- Purpose: lets the nose of a talking robot be screwed to the deck and lifted off with its plinth as one unit.
- Datum: deck's top face, its centreline and its front edge (y = 0, rearward positive).
- Deck: flat, 80 mm wide. Four M3 screws pass down through this part at x = ±34.5, y = 6 and 71.
- Plinth: bonded on top, reaching x = ±26 and y = 3 to 78.
- Nasal valve body: its front face stands at y = 78.5.
- Height from deck to the nose's underside: 8.5 mm, shared with the plinth.
- Load: the nose's weight and a hand that lifts it.
- Dry room. Make one a year.

A flat part with four holes needs only a laser cut. I use 1.5 mm stainless 304, which leaves 7 mm of the height for the plinth.

The plate is 78 mm square. Across, that keeps it 1 mm inside each edge of the deck and leaves 2.8 mm of metal between each screw hole and the side. Lengthwise, it supports the whole plinth and still clears the valve body by 0.5 mm.

The holes are 3.4 mm, so the M3 screws pass freely. The corners have a radius of 2 mm, since hands reach in here.

The part in FreeCAD (millimetres):

```python
"""Nose plate."""

import FreeCAD as App
import Part
from FreeCAD import Vector

SHEET = 1.5
M3_CLEAR = 3.4
DECK_SCREW_X = 34.5
NOSE_SCREW_Y = (6, 71)
NOSE_PLATE_W, NOSE_PLATE_L = 78, 78
DECK_SCREWS = [(s * DECK_SCREW_X, y) for y in NOSE_SCREW_Y for s in (1, -1)]

plate = Part.makeBox(NOSE_PLATE_W, NOSE_PLATE_L, SHEET, Vector(-NOSE_PLATE_W / 2, 0, 0))
corners = [e for e in plate.Edges if e.BoundBox.ZLength > SHEET / 2]
plate = plate.makeFillet(2, corners)
holes = [Part.makeCylinder(M3_CLEAR / 2, SHEET + 2, Vector(x, y, -1)) for x, y in DECK_SCREWS]
plate = plate.cut(holes)

result = plate
Part.show(result)
```
